Design the handle sleeve for a tile cutter's lever. The user pushes it forward to score the tile and down to break it, in wet gloves, about 100 times a day.

- The lever's tail is an aluminium bar 21 mm wide, 20 mm high and 115 mm long, with recessed sides. The sleeve goes on from its free end and must stay on without tools or fasteners.
- Downward force up to 310 N, forward push up to 200 N.
- At the lever's lowest position a steel rail runs below the tail's centreline, by 44 mm at the front of the tail and 46 mm at its free end. At least 20 mm must stay free there for gloved fingers.
- The hand must not slide forward toward the moving carriage.
- Slurry, sun and cold.
- 10,000 a year.

Grip in wet gloves and a tool-free fit both point to rubber. I use EPDM, pressed between two halves round a core that draws out of the mouth.

The bore is 20.2 x 19.2 mm, 0.8 mm under the tail each way, so the sleeve holds by its own stretch. A 3 mm vent through the closed end lets the air out as it goes on. The forward push drives it further onto the tail.

Outside it is 29 x 32 mm with 6 mm corners, and 129 mm long. Half of 32 mm leaves about 28 mm above the rail; the end flange, 3.5 mm prouder, still leaves 27 mm. That flange keeps the hand from slipping off the back.

Near the mouth a guard drops 30.5 mm below the centreline, in front of the forefinger, and still clears the rail by some 13 mm. The sides have low studs, 0.7 mm high, which strip from the mould.

CAD program (FreeCAD, mm):

```python
"""Grip. Its origin is in its mouth; it reaches toward -x."""

from math import radians, sqrt, tan

import FreeCAD as App
import Part
from FreeCAD import Vector

SIDES = (-1, 1)
DRAFT = 1.5
ARM_HALF = 10.5
TAIL_H = 20
TAIL_L = 115
GRIP_L, GRIP_W, GRIP_H, GRIP_R, GRIP_SQUEEZE = 129, 29, 32, 6, 0.8
COLLAR_L, COLLAR_RISE, BUTT_L, BUTT_RISE, VENT_D = 5, 2, 9, 3.5, 3
GUARD_X, GUARD_L, GUARD_W, GUARD_DROP, GUARD_R = -8, 11, 14, 30.5, 5
STUD_D, STUD_H, STUD_PITCH, STUD_ROWS, STUD_COUNT = 4, 0.7, 6.2, 4, 17


def outline(centres, radius, axis):
    """Wire around the corner centres, which run counterclockwise about the axis."""
    offsets = [
        (b - a).cross(axis).normalize() * radius
        for a, b in zip(centres, centres[1:] + centres[:1])
    ]
    edges = []
    for i, centre in enumerate(centres):
        before, after = offsets[i - 1], offsets[i]
        middle = (before + after).normalize() * radius
        arc = Part.Arc(centre + before, centre + middle, centre + after)
        following = centres[(i + 1) % len(centres)]
        edges += [arc.toShape(), Part.makeLine(centre + after, following + after)]
    return Part.Wire(edges)


def rounded(x, width, height, radius):
    y, z = width / 2 - radius, height / 2 - radius
    centres = [Vector(x, -y, -z), Vector(x, y, -z), Vector(x, y, z), Vector(x, -y, z)]
    return outline(centres, radius, Vector(1, 0, 0))


def grip_bore():
    section = rounded(0, 2 * ARM_HALF - GRIP_SQUEEZE, TAIL_H - GRIP_SQUEEZE, 1.2)
    bore = Part.Face(section).extrude(Vector(-TAIL_L - 4, 0, 0))
    vent = Part.makeCylinder(VENT_D / 2, GRIP_L, Vector(0, 0, 0), Vector(-1, 0, 0))
    return bore.fuse(vent)


def ring(x, rise):
    return rounded(x, GRIP_W + 2 * rise, GRIP_H + 2 * rise, GRIP_R + rise)


def guard_section(y, inset):
    slope = 2 / (GUARD_DROP - GRIP_H / 4)
    low = GUARD_R - GUARD_DROP
    high = -GRIP_H / 4 - GUARD_R
    low_half, high_half = [
        GUARD_L / 2 + slope * (z + GUARD_DROP) - GUARD_R * sqrt(1 + slope**2)
        for z in (low, high)
    ]
    centres = [
        Vector(GUARD_X - high_half, y, high),
        Vector(GUARD_X - low_half, y, low),
        Vector(GUARD_X + low_half, y, low),
        Vector(GUARD_X + high_half, y, high),
    ]
    return outline(centres, GUARD_R - inset, Vector(0, -1, 0))


butt = BUTT_L - GRIP_L
rings = [
    (0, COLLAR_RISE - 1),
    (-1, COLLAR_RISE),
    (1.5 - COLLAR_L, COLLAR_RISE),
    (-COLLAR_L, 0),
    (butt, 0),
    (butt - 3, BUTT_RISE),
    (butt - 5, BUTT_RISE),
    (butt - 7, BUTT_RISE - 2),
    (-GRIP_L, -5),
]
sections = [ring(*r) for r in rings]
studs = [
    (
        -COLLAR_L - 6 - (k + row % 2 / 2) * STUD_PITCH,
        (row - (STUD_ROWS - 1) / 2) * STUD_PITCH * sqrt(3) / 2,
    )
    for row in range(STUD_ROWS)
    for k in range(STUD_COUNT)
]

grip = Part.makeLoft(sections, True, True)

# The top of the guard is buried in the wall of the grip.
guard_end = -GUARD_W / 2
half_guard = Part.makeLoft(
    [
        guard_section(0, 0),
        guard_section(guard_end, GUARD_W / 2 * tan(radians(DRAFT))),
    ],
    True,
    True,
)
half_guard = half_guard.makeFillet(
    3, [e for e in half_guard.Edges if e.CenterOfMass.y < guard_end + 0.01]
)
additions = [half_guard, half_guard.mirror(Vector(0, 0, 0), Vector(0, 1, 0))]

for side in SIDES:
    for x, z in studs:
        additions.append(
            Part.makeCone(
                STUD_D / 2 + STUD_H,
                STUD_D / 2 - STUD_H,
                2 * STUD_H,
                Vector(x, side * (GRIP_W / 2 - STUD_H), z),
                Vector(0, side, 0),
            )
        )

grip = grip.multiFuse(additions)

result = grip.cut(grip_bore()).removeSplitter()
Part.show(result)
```
